- Left half of the cover on a robot's tilting head, glossy and in full view. Datum: middle of the tilt axis; x left, y back, z up.
- The right half meets it at x = 0. The seam must stay aligned and let hardly any light through.
- Frame arm: outer face at x 110, M3 threads at (y, z) = (-27, ±17) and (32, 0).
- Ear, centred on the axis: a lamp ring 104 across seats at x 134, with a speaker 36 across and 7 deep behind it. The ear's cap snaps in at z ±37. Two leads pass inward.
- The face cover's edge, carried inward to x = 0, runs through (y, z) = (-7, 102), (-75, 0) and (-106, -140). It leans forward by 1.5 degrees toward the ear, so on the cheek at z 0 it lies near y -78.5.
- Openings: underneath for the neck, 48 wide, y -44 to 102; behind for a projector, 84 x 70, centred at z -1.
- The underside swings in a dish of radius 176.5, which flares at 20 degrees more than 100 mm from the neck's axis; keep 2 mm clear.
- 2,000 a year.

Nearly everything on this piece faces sideways, so I mould it in ABS and pull it along x. The ear recess, speaker pocket and screw wells then need no slides.

The wall is 2.5 mm. The ear sits in a 104.4 mm recess whose 2 mm floor faces x 134, with a 36.3 mm pocket for the speaker. Three wells run down to x 110 and seat directly on the frame's arm, so the screws clamp plastic to metal and don't bend the wall. The cap's hooks get slots, and each lead a 6 mm hole.

At the seam the edge stops 0.1 mm short of the middle. A tongue 1.15 mm thick reaches 3 mm past it behind the other half's edge and blocks light along most of the seam. A 16 mm wide key of full wall thickness stops the halves sliding along each other.

Most of the underside is close to a ball of radius 172, which leaves 4.5 mm to the dish. The gate is cut off on a small flat beside the neck's opening, out of sight.

The part in build123d (millimetres):

```python
"""Left head shell."""

import math
from bisect import bisect
from functools import cache
from itertools import accumulate
from build123d import *

THIN_WALL = 2.5
WELL_WALL = 2
DRAFT = 1
HALF_GAP = 0.1  # from the middle plane to each of the head's shells
CORE_DRAFT = 0.6
SLOPE = math.tan(math.radians(DRAFT))
CLEAR = {2: 2.4, 2.2: 2.6, 2.9: 3.3, 3: 3.4, 3.5: 4.0, 4: 4.5, 6: 6.4}  # clearance holes
HOOK_W = 8
LAP, LAP_PLAY, LAP_KEY = 3, 0.15, 16  # one shell's tongue runs in the other's rebate, and a key of the full wall lines them up along the seam
HEAD_ROWS = [(-143, 103, 126, 70, 126.5, 122, -103, -124, 7, 20), (-126, 105, 126.5, 71.5, 127.5, 122, -105, -133, 7, 20),
             (-105, 108, 127.5, 74, 129, 118, -106, -139.5, 9, 24), (-80, 112, 128, 77, 132.5, 112, -108, -152, 12, 28),
             (-45, 117, 129, 80, 140, 118, -117, -166, 20, 30), (0, 120, 124, 84, 146, 122, -122, -172, 28, 30),
             (45, 116, 116, 83, 141, 117, -118, -166, 32, 30), (85, 102, 100, 74, 124, 102, -106, -150, 30, 28),
             (115, 82, 79, 60, 98, 81, -84, -119, 24, 22), (136, 56, 55, 40, 69, 55, -54, -77, 17, 16), (147, 16, 26, 9, 33, 26, -19, -27, 7, 7)]
FACE_SEAM = [(-132, -160), (-106, -140), (-76, -123), (-61, -95), (-70, -45), (-75, 0), (-63, 48), (-36, 80), (-7, 102), (10, 135)]  # y, z
HEAD_LIP, HEAD_LAPS = 1.2, [(10, 36, 30, 200), (54, 200, 40, 200), (106, 200, -200, -42), (-96, -50, -200, -135)]  # from y, to y, from z, to z
HEAD_KEY = Plane((0, 115, -119), (0, 0.8, -0.6), (1, 0, 0))  # its x points out of the wall
EAR_D = 104
EAR_FLOOR_X = 134
EAR_SCREWS = [(-27, -17), (-27, 17), (32, 0)]
EAR_SPEAKER_D = 36
EAR_SPEAKER_H = 7
EAR_HOOK_R = 37
EAR_LEADS, EAR_LEAD_D = [(10, 10.5), (EAR_D / 2 - 4.5, 0)], 6  # y, z of the holes that pass the speaker's and the lamp's plugs
NECK_SLOT = (-44, 102, 24)  # from y, to y, half width
HEAD_GATE_Z = -169.8
PORT_Z = -6
PORT_SIZE = (84, 70, 22)
PORT_RISE = 5
FRAME_X = 110


def eased(rows, step):
    """Rows at even steps, on curves that pass through the given rows and never overshoot them."""
    spans = [math.hypot(b[0] - a[0], max(abs(v - u) for u, v in zip(a[1:], b[1:]))) for a, b in zip(rows, rows[1:])]
    rates = [[(v - u) / h for u, v in zip(a, b)] for a, b, h in zip(rows, rows[1:], spans)]
    slopes = [rates[0], *([2 * p * q / (p + q) if p * q > 0 else 0 for p, q in zip(a, b)] for a, b in zip(rates, rates[1:])), rates[-1]]
    starts, count, out = [0, *accumulate(spans)], round(sum(spans) / step), []
    for s in (starts[-1] * i / count for i in range(count + 1)):
        k = min(bisect(starts, s), len(spans)) - 1
        t, h = (s - starts[k]) / spans[k], spans[k]
        out.append([(1 + 2 * t) * (1 - t) ** 2 * a + t * (1 - t) ** 2 * h * p + t * t * (3 - 2 * t) * b + t * t * (t - 1) * h * q
                    for a, b, p, q in zip(rows[k], rows[k + 1], slopes[k], slopes[k + 1])])
    return out


def head_ring(y, top, brow_x, brow_z, half_x, jaw_x, jaw_z, bottom, brow_ease, jaw_ease):
    """Points round the head at y: arcs for crown, cheeks and chin, with eased corners."""
    brow, jaw = Vector(brow_x, y, brow_z), Vector(jaw_x, y, jaw_z)
    crown = Edge.make_three_point_arc((-brow_x, y, brow_z), (0, y, top), brow)
    cheek = Edge.make_three_point_arc(brow, (half_x, y, (brow_z + jaw_z) / 2), jaw)
    chin = Edge.make_three_point_arc(jaw, (0, y, bottom), (-jaw_x, y, jaw_z))
    run = lambda arc, a, b, n: [arc @ (a + (b - a) * k / n) for k in range(n + 1)]
    corner = lambda p, c, q: [p * (1 - t) ** 2 + c * 2 * t * (1 - t) + q * t * t for t in (0.25, 0.5, 0.75)]
    upper = run(crown, 0.5, 1 - brow_ease / crown.length, 6)
    side = run(cheek, brow_ease / cheek.length, 1 - jaw_ease / cheek.length, 8)
    lower = run(chin, jaw_ease / chin.length, 0.5, 5)
    half = upper + corner(upper[-1], brow, side[0]) + side + corner(side[-1], jaw, lower[0]) + lower
    ring = half + [Vector(-p.X, y, p.Z) for p in half[-2:0:-1]]
    return ring[len(half):] + ring[:len(half)]


def skin(rings, inset, axis=Vector(0, 0, 1)):
    """A smooth solid lofted through rings of points, its surface moved inward by inset."""
    count, sections = len(rings[0]), []
    way = lambda p, q, r: (q - p).normalized() * (r - q).length + (r - q).normalized() * (q - p).length if p != q != r else r - p
    spacing = [0, *accumulate(sum((r[(k + 1) % count] - r[k]).length for r in rings) / len(rings) for k in range(count))]
    for i, ring in enumerate(rings):
        before, after = rings[max(i - 1, 0)], rings[min(i + 1, len(rings) - 1)]
        normals = [way(ring[k - 1], ring[k], ring[(k + 1) % count]).cross(way(before[k], ring[k], after[k])).normalized() for k in range(count)]
        if i in (0, len(rings) - 1):  # the end sections stay flat
            lift = sum(n.dot(axis) for n in normals) / count
            normals = [n + axis * (lift - n.dot(axis)) for n in normals]
        sections.append(Wire([Edge.make_spline([p - n * inset for p, n in zip(ring, normals)], periodic=True, parameters=spacing)]))
    return Solid.make_loft(sections)


def half_space(plane, size=1000):
    """All that lies in front of a plane."""
    return Solid.make_box(size, size, size, plane.shift_origin(plane.from_local_coords((-size / 2, -size / 2, 0))))


def box(xs, ys, zs):
    """A box between two values of each coordinate."""
    (x0, x1), (y0, y1), (z0, z1) = sorted(xs), sorted(ys), sorted(zs)
    return Solid.make_box(x1 - x0, y1 - y0, z1 - z0, Plane((x0, y0, z0)))


def peg(plane, d, length, draft=DRAFT):
    """A round post or pin from a plane along its normal, which widens by the draft."""
    plane = Plane(plane.origin, plane.x_dir * 0.8 + plane.y_dir * 0.6, plane.z_dir)
    return Solid.make_cone(d / 2, d / 2 + length * math.tan(math.radians(draft)), length, plane) if draft else Solid.make_cylinder(d / 2, length, plane)


def facing(way, x, y, z):
    """A plane at a point, facing along an axis such as "-y"."""
    return Plane((x, y, z), z_dir={"x": (1, 0, 0), "y": (0, 1, 0), "z": (0, 0, 1), "-x": (-1, 0, 0), "-y": (0, -1, 0), "-z": (0, 0, -1)}[way])


def well(plane, screw, length, inset=0.0):
    """A tube that takes a screw's head down to the plane: its outside, or with an inset a surface within its wall."""
    return peg(plane.offset(inset), {3: 6.6, 4: 9.2}[screw] + 4 - 2 * inset, length)


def inside(bodies, within):
    """The bodies, cut off where they leave another."""
    return [solid for body in bodies for solid in (body & within).solids()]


def gate_flat(point, outward, draft=CORE_DRAFT):
    """What a flat for a gate takes off a piece that is drawn upward."""
    return half_space(Plane(point, z_dir=(*outward, math.tan(math.radians(draft)))))


@cache
def head_body(inset=0):
    return skin([head_ring(*row) for row in eased(HEAD_ROWS, 13)], inset, Vector(0, 1, 0))


def face_room(way, gap=0.0):
    """What the face takes of the head on its left (1) or right (-1); the seam runs forward toward the ears, for draft."""
    sections = []
    for x, less in ((0, gap), (way * 200, gap + 200 * SLOPE * 1.5)):
        edge = Edge.make_spline([(x, y - less, z) for y, z in FACE_SEAM])
        corners = [edge @ 1, (x, -250, FACE_SEAM[-1][1]), (x, -250, FACE_SEAM[0][1]), edge @ 0]
        sections.append(Wire([edge, *(Edge.make_line(a, b) for a, b in zip(corners, corners[1:]))]))
    return Solid.make_loft(sections, ruled=True)


def rear_plane(y, z):
    return Plane((0, y, z), (1, 0, 0), (0, 1, 0))


def neck_slot():
    start, end, half = NECK_SLOT
    with BuildPart() as slot:
        with BuildSketch(Plane.XY.offset(-100)):
            with Locations((0, (start + end) / 2)):
                SlotOverall(end - start, 2 * half, rotation=90)
        extrude(amount=-250)
    return slot.part


@cache
def head_shell_room():
    """The space of the left head shell: its side of the seam, less the face, the neck's slot and the projector's port."""
    with BuildPart() as room:
        add(half_space(Plane.YZ.offset(HALF_GAP), 600))
        add([face_room(1), neck_slot()], mode=Mode.SUBTRACT)
        with BuildSketch(rear_plane(110, PORT_Z + PORT_RISE)) as port:
            x, z = PORT_SIZE[0] / 2, PORT_SIZE[1] / 2
            Polygon((0, -z - x * SLOPE), (x, -z), (x, z), (0, z + x * SLOPE), align=None)
            fillet(port.vertices().group_by(Axis.X)[-1], PORT_SIZE[2])
        extrude(amount=250, mode=Mode.SUBTRACT)
    return room.part


def ear_hollows(inset=0.0):
    """The ear's recess, the speaker's pocket and the screw wells, from their backs."""
    return [peg(facing("x", EAR_FLOOR_X - WELL_WALL + inset, 0, 0), EAR_D + 0.4 + 2 * (WELL_WALL - inset), 20),
            peg(facing("x", EAR_FLOOR_X - EAR_SPEAKER_H - WELL_WALL + inset, 0, 0), EAR_SPEAKER_D + 0.3 + 2 * (WELL_WALL - inset), 9),
            *(well(facing("x", FRAME_X, y, z), 3, EAR_FLOOR_X - FRAME_X + inset - 1, inset) for y, z in EAR_SCREWS)]


def head_key(reach, play=0.0):
    """From within the wall to x = reach."""
    return HEAD_KEY * box((-10, 90), (-LAP_KEY / 2 - play, LAP_KEY / 2 + play), (reach, -math.copysign(1, reach)))


def head_laps(reach, play=0.0):
    return [box((reach, -math.copysign(1, reach)), (y0 - play, y1 + play), (z0 - play, z1 + play)) for y0, y1, z0, z1 in HEAD_LAPS]


tongue = True

with BuildPart() as shell:
    if tongue:
        add(head_body() & (head_shell_room() + head_key(-LAP)))
        add(inside(head_laps(-LAP), head_body(HEAD_LIP + LAP_PLAY)))
    else:
        add(head_body() & (head_shell_room() - head_key(LAP + 2 * LAP_PLAY, LAP_PLAY)))
        add(inside(head_laps(LAP + 2 * LAP_PLAY, 0.5), head_body(HEAD_LIP)), mode=Mode.SUBTRACT)
    add(head_body(THIN_WALL), mode=Mode.SUBTRACT)
    add(Rot(Y=90) * gate_flat((-HEAD_GATE_Z, 0, NECK_SLOT[2]), (1, 0)), mode=Mode.SUBTRACT)
    recess, *pockets = ear_hollows()
    add([recess & head_body(THIN_WALL / 2), *pockets])
    add(ear_hollows(WELL_WALL), mode=Mode.SUBTRACT)
    with BuildSketch(Plane.YZ.offset(FRAME_X - 1)):
        with Locations(EAR_SCREWS):
            Circle(CLEAR[3] / 2)
        with Locations([(0, z * (EAR_HOOK_R - 1.5)) for z in (-1, 1)]):
            Rectangle(HOOK_W + 0.6, 3)  # for the ear disc's hooks
        with Locations(EAR_LEADS):
            Circle(EAR_LEAD_D / 2)
    extrude(amount=40, mode=Mode.SUBTRACT)

result = shell.part
```
